- Clamps the head of a rubber bellows onto the rim of a round opening, watertight. Datum: the rim's top, z up.
- Rim: 56 mm inner and 60 mm outer radius.
- Bellows head: 1 mm of rubber lying on the rim, with a bead from 57.2 to 59.2 mm radius, 2.8 mm high when free. It seals when pressed to 2 mm.
- Fixing points: four bosses, level with the rim, at 67 mm radius and 45°, 135°, 225° and 315°, with pilots for 4.2 mm thread-forming screws.
- Two posts at 0° and 180° begin 62.4 mm from the axis and rise to z = 5.
- Six ribs run out from the rim to the bosses and posts, with their tops at z = -2.
- A moving carrier comes down to z = 13 above the ring, and its two sleeves to z = 5 on the posts, from 61.5 mm radius outward.
- The bellows' folds move inside 54 mm radius.
- 12,000 a year.

Between two screws lie about 90 mm of bead, all of it pushing the ring up. The section is therefore shaped for stiffness: the roof over the bead is only 2 mm thick, but a wall rises from its inner edge to z = 11, 2 mm below the carrier when that is right down.

Four ears seat on the bosses and set the groove's height at 2 mm, so the squeeze does not depend on how hard the screws are driven. An inner lip stops 1.05 mm above the rim and shuts the bead in. An outer lip reaches 1.5 mm down round the rim and centres the ring before the screws go in. It ends at 62 mm radius, just clear of the two posts.

PA6-GF30 creeps less under lasting load than unfilled plastic. Everything draws up or down, so a two-part mould needs no slides.

The part in build123d (millimetres):

```python
"""Bellows ring. Its groove squeezes the bellows' bead once the four ears seat; its inner lip shuts the bead in, and its outer lip pilots on the well, which is the round opening.
The rim's top, z = 0 in the brief, is at z = 116 here."""

import math
from build123d import *

CLEAR = 4.6
TUB_WALL = 4
WELL_R, WELL_Z, RING_SCREW_R, RING_T = 56, 116, 67, 4  # a ring clamps the bellows on the well's rim


def polar(r, count, start=0):
    return [(r * math.cos(a), r * math.sin(a)) for k in range(count) for a in [math.radians(start + 360 * k / count)]]


def cone(at, z0, d0, z1, d1):
    (z0, d0), (z1, d1) = sorted([(z0, d0), (z1, d1)])
    base = Plane((at[0], at[1], z0))
    return Solid.make_cylinder(d0 / 2, z1 - z0, base) if d0 == d1 else Solid.make_cone(d0 / 2, d1 / 2, z1 - z0, base)


def pin(at, d, z0, z1):
    return cone(at, z0, d, z1, d)


def hull(circles, z=0, grow=0):
    """The outline drawn taut round circles (x, y, r), listed counter-clockwise."""
    ways = [math.atan2(b[1] - a[1], b[0] - a[0]) - math.acos((a[2] - b[2]) / math.dist(a[:2], b[:2])) for a, b in zip(circles, [*circles[1:], circles[0]])]
    on = lambda c, way: (c[0] + (c[2] + grow) * math.cos(way), c[1] + (c[2] + grow) * math.sin(way), z)
    edges = []
    for k, c in enumerate(circles):
        came, goes = ways[k - 1], ways[k]
        edges.append(Edge.make_three_point_arc(on(c, came), on(c, came + (goes - came) % math.tau / 2), on(c, goes)))
        edges.append(Edge.make_line(on(c, goes), on(circles[(k + 1) % len(circles)], goes)))
    return Wire(edges)


def prism(circles, z0, z1, grow0=0, grow1=None):
    """A hull between two heights, grown by so much at each."""
    if grow1 is None:
        return Solid.extrude(Face(hull(circles, z0, grow0)), (0, 0, z1 - z0))
    return Solid.make_loft([hull(circles, z0, grow0), hull(circles, z1, grow1)], ruled=True)


RING_SCREWS = polar(RING_SCREW_R, 4, 45)
BELLOWS_T = 1
BELLOWS_BEAD = (57.2, 2, 2.8)
BEAD_GAP = 2

bead, rim, z, top = BELLOWS_BEAD[0], WELL_R + TUB_WALL, WELL_Z, WELL_Z + RING_T
roof, lip = z + BEAD_GAP, z + BELLOWS_T + 0.05
with BuildPart() as ring:
    with BuildSketch(Plane.XZ):
        Polygon((bead - 2.3, lip), (bead - 0.3, lip), (bead - 0.2, roof), (rim + 0.1, roof), (rim + 0.2, z - 1), (rim + 0.6, z - 1.5), (rim + 1.9, z - 1.5), (rim + 2, z), (rim + 1.9, top),
                (bead - 0.1, top), (bead - 0.2, top + 7), (bead - 2.15, top + 7), align=None)
    revolve(axis=Axis.Z)
    add([prism([(*at, 5), (at[0] * 0.9, at[1] * 0.9, 6.5)], z, top, 0, -0.05) - pin((0, 0), 2 * rim + 2, z, top) for at in RING_SCREWS])
    add([pin(at, CLEAR, z, top) for at in RING_SCREWS], mode=Mode.SUBTRACT)

result = ring.part
```
